A geared stepper drives a robot arm's shoulder gears through this pin; we need 50 a year. Measured from the motor's mounting face, its shaft is 5 mm across and ends at z = 10, with two flats 3 mm apart over the last 6 mm. The motor's boss ends at z = 1.5.

The pin is pushed in through a fixed passage 9.4 mm across up to z = 11.9 and 8 mm beyond. It must drive a wheel of 19 teeth at 19:7. That wheel lies 10.55 mm off the axis from z = 18.2 to 22, with module 0.8, 20 degrees, shift −0.1 and a tip circle of 16.7 mm. A bore of 3.9 mm from z = 22.8 to 25.4 can steady the free end. The motor holds with 0.06 N m, and its shaft may reach 55 °C.

The pinion has to pass the 8 mm passage, so its tip circle is 7.5 mm. Seven teeth give the ratio, and a profile shift of +0.5 lessens their undercut. Their root circle is 4.1 mm, where 60 N mm makes a shear stress of 16 × 60 / (π × 4.1³) = 4.4 MPa. PETG carries that, and stands the shaft's heat better than PLA.

The head is 9 mm across, with a slot 0.2 mm wider than the flats. Only one small rib on each flat presses, by 0.1 mm in all, since a press over the whole flats could burst the head. Beyond the neck, the pinion runs from z = 17.5 to 22.4 and is chamfered at its end to slide into mesh. A 3.6 mm spigot then runs in the far bore, so the tooth load isn't left hanging on the motor's bush.

It prints upright and solid, with each tooth's bending inside the layers.

The model, in CadQuery:

```python
"""Stepper pin. In the stepper's coordinates: a slot that is pressed onto the shaft's flats on crush ribs, a neck, the first pinion, and a spigot that runs in the output gear."""

import math
import cadquery as cq

RUN = 0.3  # running clearance of a journal, on its diameter
END_PLAY = 0.4
SIDE_PLAY = 0.5  # along the axis, from the neck's end to the wheel's room and, with RUN, from the wheel to the far bore
SLIP = 0.2
PRESS = 0.1  # interference, in all, of what carries a joint's torque or the robot's weight
FINE_RIB_R = 0.4  # crush ribs on the shaft's flats
LEAD_IN = 0.5
CAN_BOSS_H = 1.5
SHAFT_D = 5
SHAFT_L = 10
SHAFT_FLATS = 3
SHAFT_FLATS_L = 6
BEAM = 20
FORK_NEAR = 20
ADAPTER_T = 5
PIN_D, PIN_HEAD_END = 9, 11.5  # the pin's head, which takes the motor's shaft
TRAIN_MODULE, TRAIN_BACKLASH, TRAIN_CLEARANCE, TRAIN_ROOT_R = 0.8, 0.2, 0.15, 0.4
PINION_TEETH, PINION_SHIFT, PINION_TIP_D = 7, 0.5, 7.5
WHEEL_TIP_D = 16.7
TRAIN_CENTRES = 10.55  # drawn close, since the load parts the gears by their journals' play
ROOM_WALL = 3
ROOM_FROM = ROOM_WALL - BEAM / 2
WHEEL_FACE = 3.8  # face width of the driven wheel
WHEEL_TO = ROOM_FROM + END_PLAY / 2 + WHEEL_FACE
OUTPUT_FROM = WHEEL_TO + SIDE_PLAY + RUN
SPIGOT_D, SPIGOT_L = 3.6, 2.6  # the pin's end, which runs in the output gear
GEAR_PRESSURE = 20


def polar(r, angle):
    return r * math.cos(angle), r * math.sin(angle)


def gear_flank(module, teeth, tip, backlash, shift=0.0):
    """The involute flank of a tooth along +x, from the base circle to the radius tip, as radii and angles."""
    alpha, pitch_d = math.radians(GEAR_PRESSURE), module * teeth
    base = pitch_d / 2 * math.cos(alpha)
    half = (module * (math.pi / 2 + 2 * shift * math.tan(alpha)) - backlash / 2) / pitch_d + math.tan(alpha) - alpha
    flank = []
    for k in range(6):
        r = base + (tip - base) * k / 5
        roll = math.acos(base / r)
        flank.append((r, half - math.tan(roll) + roll))
    return flank


def train_gear(plane, teeth, shift, tip_d, mate_tip_d):
    """The outline of a gear of the shoulder, with a tooth along +y."""
    root = TRAIN_CENTRES - mate_tip_d / 2 - TRAIN_CLEARANCE
    flank = gear_flank(TRAIN_MODULE, teeth, tip_d / 2, TRAIN_BACKLASH, shift)
    base, half = flank[0]
    # the root fillets run from the radial foot of a flank to the root circle
    fillet_r = math.sqrt((root + TRAIN_ROOT_R) ** 2 - TRAIN_ROOT_R**2)
    fillet_end = half + math.asin(TRAIN_ROOT_R / (root + TRAIN_ROOT_R))
    step = 2 * math.pi / teeth

    gear = plane.moveTo(*polar(base, math.pi / 2 - half))
    for k in range(teeth):
        mid = math.pi / 2 + k * step
        following = mid + step
        gear = (
            gear.spline([polar(r, mid - a) for r, a in flank[1:]], includeCurrent=True)
            .lineTo(*polar(flank[-1][0], mid + flank[-1][1]))
            .spline([polar(r, mid + a) for r, a in flank[-2::-1]], includeCurrent=True)
            .lineTo(*polar(fillet_r, mid + half))
            .tangentArcPoint(polar(root, mid + fillet_end), relative=False)
            .tangentArcPoint(polar(root, following - fillet_end), relative=False)
            .tangentArcPoint(polar(fillet_r, following - half), relative=False)
            .lineTo(*polar(base, following - half))
        )
    return gear.close()


def pinion(start, end):
    """The teeth are chamfered at the end, where they slide into mesh."""
    reach = PINION_TIP_D / 2 + LEAD_IN
    plane = cq.Workplane("XY", origin=(0, 0, start))
    gear = train_gear(plane, PINION_TEETH, PINION_SHIFT, PINION_TIP_D, WHEEL_TIP_D).extrude(end - start)
    bevel = (
        cq.Workplane("XZ")
        .polyline([(reach - 2 * LEAD_IN, end), (reach, end - 2 * LEAD_IN), (reach, end)])
        .close()
        .revolve(360, (0, 0), (0, 1))
    )
    return gear.cut(bevel)


start, middle = CAN_BOSS_H + RUN, ADAPTER_T + FORK_NEAR
neck, end = middle + ROOM_FROM - SIDE_PLAY, middle + OUTPUT_FROM - END_PLAY
teeth = pinion(neck, end)

head = (
    cq.Workplane("XY", origin=(0, 0, start))
    .circle(PIN_D / 2)
    .extrude(PIN_HEAD_END - start)
    .edges("%CIRCLE")
    .chamfer(0.4)
)
shank = cq.Workplane("XY", origin=(0, 0, start)).circle(PINION_TIP_D / 2).extrude(neck - start)
spigot = (
    cq.Workplane("XY", origin=(0, 0, end))
    .circle(SPIGOT_D / 2)
    .extrude(SPIGOT_L)
    .faces(">Z")
    .edges()
    .chamfer(LEAD_IN)
)

# the flats carry the torque, and only a rib on each presses, so that the head doesn't burst
rib_y = (SHAFT_FLATS - PRESS) / 2 + FINE_RIB_R
ribs = cq.Workplane("XY").pushPoints([(0, -rib_y), (0, rib_y)]).circle(FINE_RIB_R).extrude(SHAFT_L + RUN)
slot = (
    cq.Workplane("XY")
    .circle((SHAFT_D + SLIP) / 2)
    .extrude(SHAFT_L + RUN)
    .intersect(cq.Workplane("XY").rect(PIN_D, SHAFT_FLATS + SLIP).extrude(SHAFT_L + RUN))
    .cut(ribs)
)

# the round part of the shaft, with a cone towards the flats
round_l = SHAFT_L - SHAFT_FLATS_L
bore = (
    cq.Workplane("XZ")
    .polyline(
        [
            (0, 0),
            ((SHAFT_D + SLIP) / 2, 0),
            ((SHAFT_D + SLIP) / 2, round_l),
            ((SHAFT_FLATS - SLIP) / 2, round_l + 1.2),
            (0, round_l + 1.2),
        ]
    )
    .close()
    .revolve(360, (0, 0), (0, 1))
)

result = head.union(shank).union(teeth).union(spigot).cut(slot).cut(bore)
```
